- Turning body of an air nozzle that is aimed by hand in a cleanroom air shower. It must tilt at least 25° every way and then stop.
- Datum: centre of the ball; "ahead" is toward the chamber; mm.
- Socket: the ball bears on a round edge of 112.3 bore, 24.1 ahead.
- Cup round the ball: 123 bore. Its floor, 21.6 to 22.5 behind, has a 116.5 hole whose edge serves as the tilt stop.
- A sponge ring, 120 mean diameter and 5 thick, rubs on the ball 19.5 behind. It must stay on the sphere at every tilt.
- A dished outlet closes the front on a cone of 25°, with its apex at the centre.
- Air: 64 m³/h enters from behind and leaves through a 30 bore at 25 m/s.
- Free space behind: 100.
- 2400 a year; wiped with 70% isopropanol.

The socket's edge lies 61.1 mm from the centre, so a sphere of 61 radius turns in it with 0.1 to spare and clears the cup by 0.5.

The sponge touches about 18° behind the equator. With 30° of tilt each way, the sponge needs the sphere to reach from 12° ahead to 48° behind. The socket needs more in front: its edge bears 23° ahead, so the sphere has to run past that. Mine runs from 25° ahead, where the outlet is welded on, to 49° behind. At full tilt the dished outlet comes under one side of the socket, but the sphere still bears on about 200° of the round edge. That is over half, so the ball can't slip forward.

At 49° behind, the sphere becomes a neck of 78 diameter. The neck meets the edge of the cup's hole at about 30°, which leaves 5° over the need.

The back is turned in to a 62 inlet. Air passes it at 25 x (30/62)² = 5.9 m/s, so little pressure is lost.

Both ends are narrower than the middle, and a solid punch could not be drawn out. The shell is therefore spun from 0.91 sheet over a split mandrel, with annealing between stages. Stainless 304 needs no paint that the socket could rub off, and it is polished after welding.

CAD program (FreeCAD, mm):

```python
"""Nozzle ball."""

import math
import FreeCAD as App
import Part
from FreeCAD import Vector

THIN = 0.91
BALL_R = 61
BALL_MOUTH = 25
BALL_NECK_R, BALL_INLET, BALL_BACK = 39, 62, 54


def polar(radius, degrees, centre=Vector(0, 0, 0)):
    angle = math.radians(degrees)
    return centre + Vector(radius * math.cos(angle), 0, radius * math.sin(angle))


def ball_skin(inset):
    """One face of the ball's shell, from the inlet's edge round the neck to the mouth."""
    r, neck, back, corner, cove = BALL_R - inset, BALL_NECK_R - inset, inset - BALL_BACK, 3 - inset, 2 + inset
    latitude = -math.degrees(math.acos((neck + cove) / (r + cove)))
    corner_centre = Vector(neck - corner, 0, back + corner)
    cove_centre = polar(r + cove, latitude)
    inlet = Vector(BALL_INLET / 2, 0, back)
    corner_start = Vector(neck - corner, 0, back)
    corner_end = Vector(neck, 0, back + corner)
    waist = Vector(neck, 0, cove_centre.z)
    ball_start = polar(r, latitude)
    return [
        Part.LineSegment(inlet, corner_start).toShape(),
        Part.Arc(corner_start, polar(corner, -45, corner_centre), corner_end).toShape(),
        Part.LineSegment(corner_end, waist).toShape(),
        Part.Arc(waist, polar(cove, 180 + latitude / 2, cove_centre), ball_start).toShape(),
        Part.Arc(ball_start, polar(r, (latitude + BALL_MOUTH) / 2), polar(r, BALL_MOUTH)).toShape(),
    ]


inlet_edge = Part.LineSegment(
    Vector(BALL_INLET / 2, 0, THIN - BALL_BACK), Vector(BALL_INLET / 2, 0, -BALL_BACK)
).toShape()
mouth_edge = Part.LineSegment(polar(BALL_R, BALL_MOUTH), polar(BALL_R - THIN, BALL_MOUTH)).toShape()
profile = Part.Wire(ball_skin(0) + [mouth_edge] + ball_skin(THIN)[::-1] + [inlet_edge])
ball = Part.Face(profile).revolve(Vector(0, 0, 0), Vector(0, 0, 1), 360)

result = ball
Part.show(result)
```
